Cooling water enters and leaves a small exhaust-gas condenser through two equal hose connections. Please design the connection.

The datum is the condenser's axis. The outer shell is a stainless steel tube, 30 mm outside and 27 mm inside, with an 8.1 mm radial hole for each connection. Inside it stands the gas chamber, 22 mm across. Water flows in the space between, and the connection must not throttle it there.

The hose has an 8 mm bore. It is pushed on by hand with about 30 N and must stay on at 1 bar, with room for a clip behind whatever holds it. The joint to the shell is permanent and watertight.

Water comes at 10 °C, and the whole condenser is steamed at 121 °C. Two per reactor makes 400 a year.

It has to hold an 8 mm hose at 1 bar and join a thin shell without leaking. A plain barbed nipple, turned from 316L and TIG-welded into the shell's hole, does both.

The stem is 8 mm across, like the hose's bore, and fits the 8.1 mm hole. The barb's crest is 9.4 mm and stretches the hose by 17.5%. Ahead of it a 5 mm cone narrows to 7.5 mm, so the hose starts by hand. Behind the crest 9.5 mm of stem stays outside the shell, enough for a clip.

The nipple is 18 mm long. It goes through the 1.5 mm wall and 1 mm beyond, which keeps the weld away from its mouth. That leaves 1.5 mm to the gas chamber. The way out round the 5.5 mm bore is then π × 5.5 × 1.5 = 26 mm², against 24 mm² in the bore itself, so the water is not throttled. Pushed in another millimetre, it would be.

The wall is 1.25 mm at the stem.

The part in OpenSCAD (millimetres):

```openscad
// Water nipple. Its inner mouth is at z = 0, 12.5 mm from the condenser's axis, and +z points outward from that axis.

$fn = 96;

nipple_d = 8;
nipple_bore = 5.5;
nipple_l = 18;
barb_d = 9.4;
barb_l = 6;

eps = 0.01;

// Profile of a hose barb that ends at top, as (radius, height).
function barb(stem_d, crest_d, length, top) = [
    [stem_d / 2, top - length],
    [crest_d / 2, top - length],
    [crest_d / 2, top - length + 1],
    [stem_d / 2 - 0.25, top]
];

nipple = concat([[nipple_d / 2, 0]], barb(nipple_d, barb_d, barb_l, nipple_l));

// Round piece from a profile that runs from one end to the other.
module turned(profile, bore) {
    bottom = profile[0][1];
    top = profile[len(profile) - 1][1];

    difference() {
        rotate_extrude()
            polygon(concat([[0, bottom]], profile, [[0, top]]));
        translate([0, 0, bottom - eps])
            cylinder(d = bore, h = top - bottom + 2 * eps);
    }
}

turned(nipple, bore = nipple_bore);
```
